- Anchors one end of an extension spring. The springs take up play in a chuck's rotary drive and in two microscope slides.
- It stands in a 3.5 mm hole, at least 6 mm deep, square to the face of a flat metal part. Nothing may stick out on the far side.
- The spring is 6 mm across, of 0.8 mm wire, with a full loop at each end; the loop's eye is 4.4 mm.
- The coils must not rub on the face in which the post stands.
- In the microscope slides another plate lies 13 mm from that face.
- Pull: up to an estimated 27 N, within 6° of parallel to the face. The spring swings a few degrees in use, and must not slip off.
- Each station uses six, so 360 are needed a year.

Six identical small posts per station call for a part that comes complete off the lathe and needs no thread. It is turned from stainless bar and pressed in: the spigot is 3.53 mm for a 3.5 mm hole, and 5.5 mm long, so it stays inside a 6 mm plate.

A 5 mm collar, 3 mm high, stops it at the right depth and lifts the spring. Nothing keeps the hook in the middle of the waist: it can slide down to the collar. On a collar 2 mm high it would then lie 2.4 mm above the face, and the 6 mm coils would rub, for they need 3 mm. On this one the hook stays at least 3.4 mm up and the coils 0.4 mm clear.

The waist is 2 mm thick and 2 mm long, so the loop can swing and tilt on it. The head is 3.4 mm across. One as wide as the collar would be 0.6 mm too wide for the 4.4 mm eye, and the loop would go on only with its wire bent open. The first coil also stands across the eye and leaves 3.6 mm of it open, so a 4 mm head would be tight too. The loop goes over the 3.4 mm head with the spring tipped up, so that the coils pass the collar. Under pull the head reaches 0.7 mm out over the 0.8 mm wire, and the loop cannot slide off. The post ends 6.5 mm above the face, half of the room to the next plate.

The waist is the weakest section. With the hook up against the head the lever is 1.6 mm: 27 N x 1.6 mm / 0.785 mm³ = 55 MPa, well within the steel's strength.

The model, in CadQuery:

```python
"""Spring post. Pressed in up to its collar; the eye of the spring's hook passes over the head, which holds it under pull."""

import cadquery as cq

TIGHT = 0.03  # interference of a press fit
SPRING_POST_D, SPRING_POST_COLLAR, SPRING_POST_HEAD, SPRING_POST_NECK = 3.5, 5, 3.4, 2
SPRING_POST_Z, SPRING_POST_WAIST = (-5.5, 6.5), (3, 5)  # from the face in which the post stands


def stepped(start, *steps, edge=0.3):
    """A shaft along z from start, in (diameter, up to z) steps, with both ends chamfered."""
    shaft, z = cq.Workplane("XY"), start
    for d, to in steps:
        shaft = shaft.union(cq.Workplane("XY", origin=(0, 0, z)).circle(d / 2).extrude(to - z))
        z = to
    return shaft.faces("<Z or >Z").edges().chamfer(edge)


result = stepped(
    SPRING_POST_Z[0],
    (SPRING_POST_D + TIGHT, 0),
    (SPRING_POST_COLLAR, SPRING_POST_WAIST[0]),
    (SPRING_POST_NECK, SPRING_POST_WAIST[1]),
    (SPRING_POST_HEAD, SPRING_POST_Z[1]),
)
```
